Between a robot's metal chassis deck and the plastic tub that stands on it there is an opening for cables and service. Water running under the tub must not get in.

- The deck's opening is 310 × 210 mm with 4 mm corners; its top is flat.
- The tub's floor rests directly on the deck. In its underside a groove 1.4 mm deep runs round the opening, from 0.6 to 12.9 mm outside the opening's edge.
- Four M6 screws at (±235, ±92) mm from the opening's middle hold the tub down. They are well outside the groove and can't press hard on a stiff seal.
- The joint is made once and opened only for major repair.
- Spray, wash water and road salt.
- 2,000 a year.

The screws are far apart and the tub's floor is plastic, so the seal must be soft. Closed-cell EPDM sponge fits: it takes up unevenness at low force and doesn't soak up water.

The sponge is 2 mm thick. The groove leaves it 1.4 mm, a squeeze of 30 %, and the tub still sits hard on the deck.

The ring is 8 mm wide and starts 2 mm outside the opening, so it measures 314 × 214 mm inside and 330 × 230 mm outside. That leaves 1.4 mm of free groove on the inner side and 2.9 mm on the outer, into which the sponge can spread. No screw passes through it, so it needs no holes.

A steel-rule die cuts the closed ring from sheet in one stroke, without a joint that could leak. It is glued to the deck, so it stays put while the tub is lowered.

The part in CadQuery (millimetres):

```python
"""Hatch gasket."""

import cadquery as cq

HATCH_GASKET_T = 2
HATCH_GASKET_W = 8
HATCH = (310, 210)


def centred(size, grown, r, t):
    return (
        cq.Workplane("XY")
        .rect(size[0] + 2 * grown, size[1] + 2 * grown)
        .extrude(t)
        .edges("|Z")
        .fillet(r)
    )


def gasket(shape, opening):
    """Cut from sponge."""
    return shape.cut(opening)


result = gasket(
    centred(HATCH, 2 + HATCH_GASKET_W, 6 + HATCH_GASKET_W, HATCH_GASKET_T),
    centred(HATCH, 2, 6, HATCH_GASKET_T),
)
```
